Wire-rope isolators hang a camera column inside a ring, set at 45° so that they are springy up, down and sideways. Each isolator ends in a clamp bar, and this part holds that bar on a flat plate.

- Plate holes: two for M4 countersunk screws, 19 mm apart. Datum is the midpoint between them, on the plate.
- The bar's flat back must rest at 45° to the plate, its centre 21 mm above the plate and 5 mm from the datum, square to the holes' line. Its seat faces away from the plate and the datum.
- The bar is 30 mm wide along the ropes and has one M5 thread, 6 mm deep, in the middle of its back.
- Load up to 250 N in any direction, with constant vibration.
- The bar is fitted before the part goes on its plate.
- 2,400 a year.

I make it a solid block with a 45° slope, milled from 6061-T6 on its side, since the outline is the same across its 30 mm width. The base is 26 mm deep, and the slope rises from an 8 mm toe to a tall face of 33 mm.

One M5 screw pulls the bar onto the slope. A screw right through the block would be long, so a 10 mm counterbore comes in at 45° from the tall face and leaves 10 mm under the head. An M5 × 16 then fills the bar's 6 mm thread.

That bore sets where the tall face stands. It leaves 0.9 mm of that face above the base; with the face 1 mm further out, the bore would break through the base. It is cut last, with the block tilted in soft jaws.

The two M4 threads from below are 9.5 mm deep. At 19 mm spacing they clear the counterbore by 2.5 mm each side.

The part in CadQuery (millimetres):

```python
"""Wedge. Its base lies on z = 0 and its tall face on x = 0; the brief's datum, midway between the plate holes, is at x = -8, y = 0."""

import math
import cadquery as cq

PITCH = {2.5: 0.45, 3: 0.5, 4: 0.7, 5: 0.8, 6: 1, 8: 1.25, 10: 1.5}  # ISO coarse threads
CLEAR = {3: 3.4, 4: 4.5, 5: 5.5, 6: 6.6, 8: 9, 10: 11}  # ISO 273, medium
POINT = 0.3  # height of a 118 degree drill point over its diameter
WEDGE_W, WEDGE_BASE, WEDGE_TOE, WEDGE_SCREW = 30, 26, 8, (8, 9.5)


def tapped_hole(d, depth):
    """A blind tapped hole, up from its mouth at the origin."""
    r = d / 2
    core, deeper = r - PITCH[d] / 2, depth + 2.5 * PITCH[d]
    return (
        cq.Workplane("XZ")
        .polyline([(0, 0), (r, 0), (r, depth), (core, depth), (core, deeper), (0, deeper + 2 * core * POINT)])
        .close()
        .revolve(360, (0, 0, 0), (0, 1, 0))
    )


WEDGE_OUTLINE = [(0, 0), (0, WEDGE_TOE + WEDGE_BASE - 1), (-1, WEDGE_TOE + WEDGE_BASE - 1), (-WEDGE_BASE, WEDGE_TOE), (-WEDGE_BASE, 0)]
WEDGE_FACE, WEDGE_WAY, WEDGE_GRIP = (-WEDGE_BASE / 2, 0, WEDGE_TOE + WEDGE_BASE / 2), (-1, 0, 1), 10
WEDGE_RUN = WEDGE_BASE / 2 * math.sqrt(2) + 6  # along the screw, from the slope to outside the tall face

wedge = cq.Workplane("XZ").polyline(WEDGE_OUTLINE).close().extrude(WEDGE_W / 2, both=True)

for side in (-1, 1):
    wedge = wedge.cut(tapped_hole(4, 9.5).translate((-WEDGE_SCREW[0], side * WEDGE_SCREW[1], 0)))

# clearance hole square to the slope, counterbored from the tall face
slope = cq.Plane(origin=WEDGE_FACE, xDir=(0, 1, 0), normal=WEDGE_WAY)
shank = cq.Workplane(slope).circle(CLEAR[5] / 2).extrude(-WEDGE_RUN)
head = cq.Workplane(slope).workplane(offset=-WEDGE_GRIP).circle(10 / 2).extrude(WEDGE_GRIP - WEDGE_RUN)
wedge = wedge.cut(shank.union(head))

result = wedge
```
